- Cabin roof of a toy car that swings up to become a robot's back, carrying the head and working the arms.
- Datum, closed car: x centre, y from rear axle, z from floor, in mm.
- Hood: turns on a 2 mm pin at (y -127, z 34.5), between hood lugs 21 apart. The hood's notch, 20.4 wide, runs from y -162 to -126 and must be filled, with gaps under 2 mm.
- Arm drive: a 2 mm cross pin, 20 long, fixed at (-123.3, 25.8). A fork 13.6 wide works on its middle, with up to 15 N if an arm is blocked.
- Rear: the roof swings on the car's base by a separate hinge, which turns at (y -16, z 48.8). Its two 2 mm pegs at (±9, -31) rise 2.6 from a seat at z 52.
- The head, with 2.1 holes at y -148 and -141, hangs under the notch's filling.
- Body opening: rear edge about y -24.9, sides about x ±32.5. Behind about y -33 the body closes the corners outside x ±21.
- Top below z 70. 200,000 a year.

The roof is both visible bodywork and a lever, so it is moulded in glossy ABS with a skin of about 1.5 mm. The shell draws upward; two slides form the cross bores.

A tongue 2.1 mm thick runs forward from the roof and fills the hood's notch. The gap is about 0.4 mm at the front, and 1.8 mm a side behind y -145.5, where the tongue is narrower. Because it is one piece with the roof, the head glued under it rises without a joint of its own. Two pegs place the head.

Two lugs, about 2.6 mm thick, carry both pins and leave room for the fork between them. The hinge bores are 2.15 mm, so the roof turns on its pin with little play. The arm pin is gripped at 1.98 mm on one side and steadied at 2.06 on the other, because it must move with the roof. At their roots the lugs are 2.9 mm thick, about twice the skin, so sink marks would show in gloss at the windscreen's foot. The mould's face for the windscreen and its foot is therefore not polished but spark-textured, about 2 µm Ra, on which they hardly show. Both come out satin beside the gloss of the rest, and they face the draw, so the texture releases freely.

At the rear, bosses with 2.1 mm holes take the pegs, and glue holds them without visible screws. The windows lie 0.25 mm deeper than their frames.

The model, in build123d:

```python
"""Roof."""

import math
from functools import cache
from build123d import *

DRAFT = 1
FINE = 0.6  # draft on ribs, bosses and seats
SNUG = 2.15  # moulded bore in which the hinge pin turns, greased, with little play
PRESS = 1.98  # moulded bore that grips a knurled pin
SLIP = 2.06  # moulded bore that steadies a pin's far end
BOSS = 4
PEG = 2
PEG_HOLE = 2.1
COWL = (-127, 34.5)  # (y, z) of the pin that joins roof and hood, in the closed car
SCREEN_BASE = [(0, -132), (11, -131.3), (22, -128), (30, -124), (35.9, -120)]
ROOF_CRANK = 9.5
ROOF_CRANK_ANGLE = 23
CABIN = [(-134, 41.6, 32, 37, 34.5, 35.3), (-120, 47.5, 32.6, 42.5, 35, 40.6), (-105, 53, 30.5, 48.3, 35.2, 42), (-85, 58, 27.5, 54.5, 34.6, 43),
         (-65, 59, 26.3, 56, 32.6, 43.6), (-45, 58, 24.5, 55.5, 30.6, 44.5), (-24, 55.9, 22, 54.3, 28, 45.5)]
SIDE_WINDOW = [(33.8, -107), (28.6, -84), (27.2, -64), (25.6, -42), (30.3, -50), (31.8, -65), (33.6, -85)]
ROOF_END = -25.8
SCOOP = [(5, -52, 56, 1), (8.5, -42, 56, 0), (7.5, -24, 54.5, -1), (3.2, -49, 60, 1), (5, -42, 60, 0), (4.5, -24, 57.2, -1),
         (0, -54, 56, 1), (0, -50.4, 60.4, 1), (0, -42, 60.6, 0), (0, -24, 57.7, -1)]
ROOF_RIB = [(6, -107), (7, -107), (7, -66.4), (10.5, -62.7), (10.5, -36), (9.5, -36), (9.5, -62.3), (6, -66)]
FLAP = [(0, -161.6), (7, -161.6), (9.8, -158.3), (9.8, -146), (8.4, -145.5), (8.4, -129), (0, -129)]
FLAP_SCOOP = [(0.6, -144.2), (7.4, -141.5), (7.4, -133.8), (0.6, -134.3)]
FLAP_SLOPE = 16.5
FLAP_T = 2.2
FLAP_ROOT = (-132, 42.5)
ROOF_LUG_X = (7.2, 10.2)
HEAD_Y = -144.5
HINGE_PEG = (9, -31)
HINGE_Z = (50.4, 52)
HEAD_PEGS = (-3.5, 3.5)


def polar(centre, length, angle):
    return centre[0] + length * math.cos(math.radians(angle)), centre[1] + length * math.sin(math.radians(angle))


def heading(a, b):
    return math.degrees(math.atan2(b[1] - a[1], b[0] - a[0]))


CRANK_CAR = polar(COWL, ROOF_CRANK, ROOF_CRANK_ANGLE - 90)


def spot(axis, u, v, level):
    return Vector({"X": (level, u, v), "Y": (u, level, v), "Z": (u, v, level)}[axis])


def tan(angle):
    return math.tan(math.radians(angle))


def twin(half):
    """A symmetric outline from its half at +x."""
    return half + [(-x, *rest) for x, *rest in reversed(half) if x]


def box(u0, u1, v0, v1, *radius):
    return [(u0, v0, *radius), (u1, v0, *radius), (u1, v1, *radius), (u0, v1, *radius)]


def outline(points, level, axis="Z"):
    """A closed wire through (u, v) or (u, v, corner radius)."""
    ends, edges = [], []
    for a, b, c in zip(points[-1:] + points, points, points[1:] + points[:1]):
        bend = (heading(b, c) - heading(a, b) + 180) % 360 - 180
        if len(b) > 2:
            run = b[2] * tan(abs(bend) / 2)
            crest = polar(b, run * tan(abs(bend) / 4), heading(a, b) + bend / 2 + math.copysign(90, bend))
            ends.append([polar(b, run, heading(b, a)), crest, polar(b, run, heading(b, c))])
        elif abs(bend) > 1e-6:
            ends.append([b])
    for here, after in zip(ends, ends[1:] + ends[:1]):
        if len(here) == 3:
            edges.append(Edge.make_three_point_arc(*(spot(axis, *p, level) for p in here)))
        edges.append(Edge.make_line(spot(axis, *here[-1], level), spot(axis, *after[0], level)))
    return Wire(edges)


def prism(points, start, end, axis="Z", draft=DRAFT):
    """The outline at level start, extruded to level end; its sides lean in by the draft."""
    way = spot(axis, 0, 0, end - start)
    solid = Solid.extrude(Face(outline(points, start, axis)), way)
    if not draft:
        return solid
    sides = [f for f in solid.faces() if abs(f.normal_at().dot(way.normalized())) < 0.5]
    return solid.draft(sides, Plane(spot(axis, 0, 0, start), z_dir=way), draft)


def rod(at, d, start, end, axis="Z", draft=0):
    """A round boss or hole, d across at level start; it narrows toward level end by the draft."""
    plane, length = Plane(spot(axis, *at, start), z_dir=spot(axis, 0, 0, end - start)), abs(end - start)
    return Solid.make_cone(d / 2, d / 2 - length * tan(draft), length, plane) if draft else Solid.make_cylinder(d / 2, length, plane)


def post(at, d, tip, root, axis="Z"):
    """A drafted boss, d across at its tip."""
    return rod(at, d, tip, root, axis, -FINE)


def bore(at, d, mouth, floor, axis="Z", draft=0):
    """A hole with a lead-in at its mouth."""
    way = math.copysign(1, floor - mouth)
    return rod(at, d, mouth, floor, axis, draft) + rod(at, d + 0.6, mouth - 0.05 * way, mouth + 0.3 * way, axis, 45)


def pin_bores(at, near, far, inner, outer):
    """The bores for a pin that comes from the left, through lugs between these x; the near one has a lead-in."""
    return [bore(at, near, outer, inner - 1, "X") + rod(at, near + 0.6, outer + 0.05, 70, "X"), rod(at, far, 1 - inner, -70, "X")]


def facets(points):
    return ConvexPolyhedron(points, mode=Mode.PRIVATE).solid()


def both(*solids):
    """Each solid and its mirror image across the centre plane."""
    return [s for solid in solids for s in (solid, solid.mirror(Plane.YZ))]


def cut(*solids):
    add(list(solids), mode=Mode.SUBTRACT)


@cache
def cabin(wall=0.0):
    """The cabin's outside; with a wall, the room under it."""
    wires = []
    for y, crown, rail_x, rail_z, sill_x, sill_z in CABIN:
        y += 0.4 * wall
        half = [(rail_x - 0.55 * wall, rail_z - wall), (sill_x - wall, sill_z - 0.5 * wall), (sill_x - wall + 0.15, sill_z - 1.2 - 1.2 * wall)]
        points = [Vector(x, y, z) for x, z in twin(half)]
        wires.append(Wire([Edge.make_three_point_arc(points[-1], (0, y, crown - wall), points[0]), *(Edge.make_line(a, b) for a, b in zip(points, points[1:]))]))
    return Solid.make_loft(wires)


def flap_z(y):
    """Height of the head flap's top."""
    return FLAP_ROOT[1] + (y - FLAP_ROOT[0]) * tan(FLAP_SLOPE)


def under_flap(depth):
    return prism([(y, flap_z(y) - depth) for y in (-170, -125)] + [(-125, 10), (-170, 10)], -15, 15, "X", 0)


def roof_bores():
    return pin_bores(COWL, SNUG, SNUG, ROOF_LUG_X[0], ROOF_LUG_X[1] - 0.1) + pin_bores(CRANK_CAR, PRESS, SLIP, ROOF_LUG_X[0], ROOF_LUG_X[1] - 0.2)


scoop = lambda wall: facets(twin([(max(x - wall, 0), y + dy * wall, z - wall) for x, y, z, dy in SCOOP]))
with BuildPart() as roof:
    add([cabin(), scoop(0)])
    # windscreen and side windows lie a little deeper than their frames;
    # the windscreen and its foot are spark-textured, as the lugs' sink marks would show in gloss
    panes = [prism(twin([(0, -129.5), (11, -128.8), (22, -125.5), (30.5, -119.5), (25.5, -83), (0, -82)]), 35, 70, draft=0),
             *both(prism(SIDE_WINDOW, 35, 70, draft=0))]
    cut(*(pane - cabin(0.25) for pane in panes))
    cut(cabin(1.5), scoop(1.5))
    add(both((prism(ROOF_RIB, 45, 65, draft=0) & cabin(1)) - cabin(2.3)))
    cut(prism(twin([(0, -145), (45, -145), (45, -113.5)] + [(x, y + 0.5) for x, y in SCREEN_BASE[::-1]]), 25, 70, draft=0))
    cut(prism(twin([(0, ROOF_END), (19.2, ROOF_END), (20, -33.5), (40, -35.5), (40, -15), (0, -15)]), 35, 70, draft=0))
    # head flap with the head's pegs
    add((prism(twin(FLAP), 25, 50, draft=0) & under_flap(0)) - under_flap(FLAP_T))
    cut(*both(prism(FLAP_SCOOP, 35, 50, draft=0) - under_flap(0.6)))
    add([post((0, HEAD_Y + dy), PEG - 0.06, 32, flap_z(HEAD_Y + dy) - 0.7) for dy in HEAD_PEGS])
    # lugs for the hood's hinge pin and the arm pin, and bosses for the rear hinge's pegs
    lug = prism([(CRANK_CAR[0] - 2.3, CRANK_CAR[1] - 2.2, 2.1), (CRANK_CAR[0] + 2.3, CRANK_CAR[1] - 2.2, 2.1), (CRANK_CAR[0] + 2.6, 48), (-130.5, 48), (-130.2, 34)], *ROOF_LUG_X, "X", 0)
    lug &= prism(box(ROOF_LUG_X[0] + 0.25, ROOF_LUG_X[1] - 0.25, -140, -115), 23, 46, draft=-FINE)
    add([s - (prism(box(-15, 15, -140, -20), 41, 70, draft=0) - cabin(0.8)) for s in both(lug, post(HINGE_PEG, BOSS + 0.4, HINGE_Z[1], 60))])
    cut(*roof_bores(), *both(bore(HINGE_PEG, PEG_HOLE, HINGE_Z[1], HINGE_Z[1] + 2.9)))

result = roof.part
```
